Needed: 10,000 seals a year between a motor's terminal lid and the flat, machined seat below it, against splashed coolant. The lid has an eight-sided opening, 79 x 44.2 mm with its corners cut off at 45°, 10.6 mm along each side, and its eight angles rounded to 4 mm, and round it a recess 1.2 mm deep and 85.4 x 50.6 mm outside; beyond the recess the lid's metal rests on the seat. Four M4 screws hold it at ±39.5 by ±22 mm from the opening's centre, and the lid is taken off whenever cables are changed.

Coolant and oil call for nitrile rubber. A flat ring cut from sheet on a steel-rule die needs no mould.

The ring is 1.5 mm thick in a recess of 1.2 mm, so it is squeezed by 20% when the lid's metal meets the seat. The screws can't overload it, and the metal contact stays firm.

It is 3.1 mm wide and follows the opening's eight sides. Its outside, 85.2 x 50.4 mm, leaves 0.1 mm to the recess, so the recess locates it while it is glued in. It then comes away with the lid and can't be lost or pinched.

The cut corners take the ring inside the four screws, with 4.3 mm from its edge to a screw's centre. No screw passes through the rubber, so no screw hole has to be sealed.

CAD program (build123d, mm):

```python
"""Lid gasket."""

import math
from build123d import *

ROOM_X = 39.5
ROOM_Y = 22.1
ROOM_CORNER = 51
LID_GASKET_W = 3.1
LID_GASKET_T = 1.5


def rounded(corners, plane=Plane.XY):
    """A polygon of (x, y, corner radius)."""
    with BuildSketch(plane) as s:
        Polygon(*[c[:2] for c in corners], align=None)
        for x, y, r in corners:
            if r:
                fillet(s.vertices().sort_by_distance((x, y, 0))[0], r)
    return s.sketch


def all_round(quarter):
    """Corners of the first quadrant, anticlockwise, and their mirror images."""
    upper = quarter + [(-x, y, r) for x, y, r in reversed(quarter)]
    return upper + [(-x, -y, r) for x, y, r in upper]


def box_corners(grow=0.0, shift=0.0):
    """The eight-sided room of the terminal box."""
    x, y, corner = ROOM_X + grow, ROOM_Y + grow, ROOM_CORNER + grow * math.sqrt(2)
    return [(a + shift, b, r) for a, b, r in all_round([(x, corner - x, 4 + grow), (corner - y, y, 4 + grow)])]


with BuildPart() as p:
    extrude(rounded(box_corners(LID_GASKET_W)), LID_GASKET_T)
    extrude(rounded(box_corners()), LID_GASKET_T, mode=Mode.SUBTRACT)

result = p.part
```
